A robot's electronics box is a tub of 5052 aluminium sheet, 620 x 201 mm outside, with 4 mm long walls and 10 mm end walls, and its open top needs a sealing face for a lid that is taken off for service, in spray; 30 a year. From the box's centre, the 636 x 229 mm lid has M5 screws every 80 mm from -240 to 240 along lines 107 mm to front and rear, and at -75, 0 and 75 along lines 308 mm to each side; they reach 8 mm below a gasket squeezed to 2 mm. A loaded tray of 570 x 178 mm has to pass through the mouth, side rails stand 325 mm from the centre, and a battery wall stands 128.5 mm behind it.

The tub's 4 mm walls are too thin to hold M5 threads or a gasket, so a flat frame is welded on top. It is 5052 like the tub, which welds well, and is laser cut in one piece.

At 10 mm thick it takes the screws' full 8 mm of thread and their tips stay inside it. Its outline matches the lid, 636 x 229 mm, with 20 mm corner chamfers. That leaves 7 mm to each side rail and 14 mm to the battery wall.

The opening is 590 x 185 mm, so the tray passes with 10 mm at each end and 3.5 mm at front and rear. The frame therefore overhangs the tub's inside by 4 to 5 mm and its outside by 8 to 14 mm, but by only 1.4 mm at the chamfered corners. The long rows of threads lie outside the tub's walls: water that creeps down a screw there comes out in the open, not among the electronics. The six end threads lack this: 308 mm out, they open onto the tops of the end walls, which reach from 300 to 310 mm, and with a weld on the outside alone, water could creep from them through the joint into the box. So once the box is welded and anodised, a 4 mm bead of polyurethane sealant closes the corner under the frame, all round the tub's inside. It lies within the frame's overhang, clear of the tray, and isn't drawn.

The model, in build123d:

```python
"""Box rim."""

from build123d import *

SIDES = (1, -1)
RIM = (636, 229)
RIM_T = 10
RIM_CORNER = 20
OPENING = (590, 185)  # under its edge, a 4 mm bead of sealant runs all round the tub's inside, which is not drawn
LID_SCREWS = [(80 * k, s * 107) for k in range(-3, 4) for s in SIDES] + [(s * 308, 75 * k) for s in SIDES for k in (-1, 0, 1)]
UP = (0, 0, 1)
HANG = (Align.CENTER, Align.CENTER, Align.MAX)


def seats(points, out):
    """Places for holes and screws on a face; out points away from the metal."""
    return [Location(Plane(p, z_dir=out)) for p in points]


def above(points, z):
    return seats([(x, y, z) for x, y in points], UP)


def drill(places, d, depth):
    with Locations(*places):
        Cylinder(d / 2, depth, align=HANG, mode=Mode.SUBTRACT)


thick = RIM_T
hole = 5
opening = True

with BuildPart() as part:
    with BuildSketch() as sketch:
        Rectangle(*RIM)
        chamfer(sketch.vertices(), RIM_CORNER)
        if opening:
            RectangleRounded(*OPENING, 6, mode=Mode.SUBTRACT)
    extrude(amount=thick)
    drill(above(LID_SCREWS, thick), hole, thick)

result = part.part
```
